One leg on each side carries a camera drone on its skid. Measure along the leg from the skid's axis; the leg leans 25 degrees from vertical, square to the skid.

At the foot, a nylon connector with a 25 mm seat grips from 2 to 36 mm. The skid, a 16 mm round, crosses at 0. At the top, a bracket with the same seat grips from 276 to 305 mm, where it has a shoulder; an M2.5 bolt crosses it at 290 mm, parallel to the skid.

In a tip landing, 75 N pushes straight up on the skid, 159 mm ahead of the leg. The skid must stay parallel to the frame, so the leg may turn in neither joint. Damp grass, mud and knocks are normal. We make 1,000 drones a year with two legs each, and their weight counts.

Between its two seats the leg only has to be a stiff, light beam that resists twist, which is what a round tube does best. I saw it from 25 x 0.7 mm aluminium, 303 mm long, and anodise it black.

A tip landing bends the leg in both directions. At the upper bolt these are 9.2 N m outward and 10.8 fore and aft, which gives about 50 MPa with the holes taken off.

The same landing twists the leg with 75 x 0.159 x sin 25° = 5 N m, more than I want to leave to friction. At the bottom, a notch cut with a 16.2 mm cutter straddles the skid. At the top, 2.7 mm holes take the bolt. Without the clamp's help it would bear with about 200 N on each wall, or some 120 MPa. Notch and holes are cut in one jig, so they stay parallel and the skid lines up with the frame.

The part in build123d (millimetres):

```python
"""Leg tube. z = 0 is its lower end, 2 mm up the leg from the skid's axis; x runs along the skid."""

from math import cos, radians
from build123d import *

SCREW_HOLE = 2.7
BOTTOM_Z = 297
TUBE_D = 25
SPLAY = 25
SKID_Z = 12.5
SKID_D = 16
LEG_START, LEG_LENGTH, LEG_WALL = 2, 303, 0.7
LEG_SPAN = (BOTTOM_Z - SKID_Z) / cos(radians(SPLAY))
CROSS_BOLT_Z = -24
LEG_HOLES = [(LEG_SPAN + CROSS_BOLT_Z - LEG_START, SCREW_HOLE), (-LEG_START, SKID_D + 0.2)]  # the second is a notch that keys the leg on the skid
d = TUBE_D
wall = LEG_WALL
length = LEG_LENGTH
holes = LEG_HOLES
edge = 0

with BuildPart() as piece:
    with BuildSketch():
        Circle(d / 2)
        Circle(d / 2 - wall, mode=Mode.SUBTRACT)
    extrude(amount=length)
    if edge:
        chamfer(piece.edges().filter_by(GeomType.CIRCLE), edge)
    for z, hole in holes:
        with Locations(Plane(origin=(d / 2, 0, z), z_dir=(1, 0, 0))):
            Hole(hole / 2, d)

result = piece.part
```
